- Printed front skin for a laboratory mixer's control panel. It carries the markings and keeps spills out of the lock key and screw wells.
- Datum: the point midway between the two knobs, x to the right, y up the face.
- Recess in the ABS panel: 0.25 mm deep, 152.6 mm wide, top edge at y = 50.3. The front edge bows out at 860.3 mm radius to y = -28.8 in the middle. Corners have 1 mm radius. The skin lies flush.
- Encoder bushes, 7 mm across, pass through at (±38, 0), under 36.5 mm knobs.
- Display pane, centred at (0, 36.5): 130 x 23 mm, level with the recess's floor, in a pocket with 0.3 mm of gap all round. The panel's opening behind it is 124 x 17 mm and must stay in full view.
- Lock key at (0, 12): a cap with a 9 mm flat top in an 18 mm hole, touching the skin's underside, pressed 0.25 mm.
- Four open screw wells, 4.4 mm across, at (±71.5, -13.1) and (±71.5, 33.9).
- Wiped with detergent or 70% ethanol; 5 to 40 °C.
- 600 a year.

A skin that is wiped with ethanol and pressed as a key has to be tough and flexible, so I use printed polyester film with adhesive on its back. A steel-rule die cuts it, which is cheap tooling for 600 a year. At 0.25 mm it fills the recess flush, and 0.3 mm of gap all round lets it drop in without trimming.

It stays closed over the lock key, so liquid can't enter there. The film has a free ring (18 - 9) / 2 = 4.5 mm wide round the cap's flat top. Pressing 0.25 mm stretches it by only about 0.25² / (2 x 4.5²) = 0.15%. It also hides and closes the four screw wells.

The display gets an open window of 126 x 19 mm, so no film lies over the readouts. Its edges lap the pane by 2 mm and cover the gap round it, yet stay 1 mm outside the panel's opening.

The two 8 mm holes clear the encoder bushes by 0.5 mm all round, and the knobs hide them.

The model, in OpenSCAD:

```openscad
// Overlay.

$fn = 96;

BOW_R = 860;
OVERLAY_W = 152;
OVERLAY_FRONT = -28.5;
OVERLAY_BACK = 50;
OVERLAY_T = 0.25;
WINDOW_W = 126;
WINDOW_L = 19;
WINDOW_V = 36.5;
KNOBS = [[-38, 0], [38, 0]];
ENCODER_BUSH_D = 7;
KNOB_HOLE = ENCODER_BUSH_D + 1;

// Its front edge follows the console's bow.
module overlay_outline() {
    offset(r = 1) offset(delta = -1)
        intersection() {
            translate([-OVERLAY_W / 2, OVERLAY_BACK - OVERLAY_W])
                square(OVERLAY_W);
            translate([0, OVERLAY_FRONT + BOW_R])
                circle(BOW_R, $fn = 1440);
        }
}

linear_extrude(OVERLAY_T)
    difference() {
        overlay_outline();
        translate([0, WINDOW_V])
            square([WINDOW_W, WINDOW_L], center = true);
        for (p = KNOBS)
            translate(p)
                circle(KNOB_HOLE / 2);
    }
```
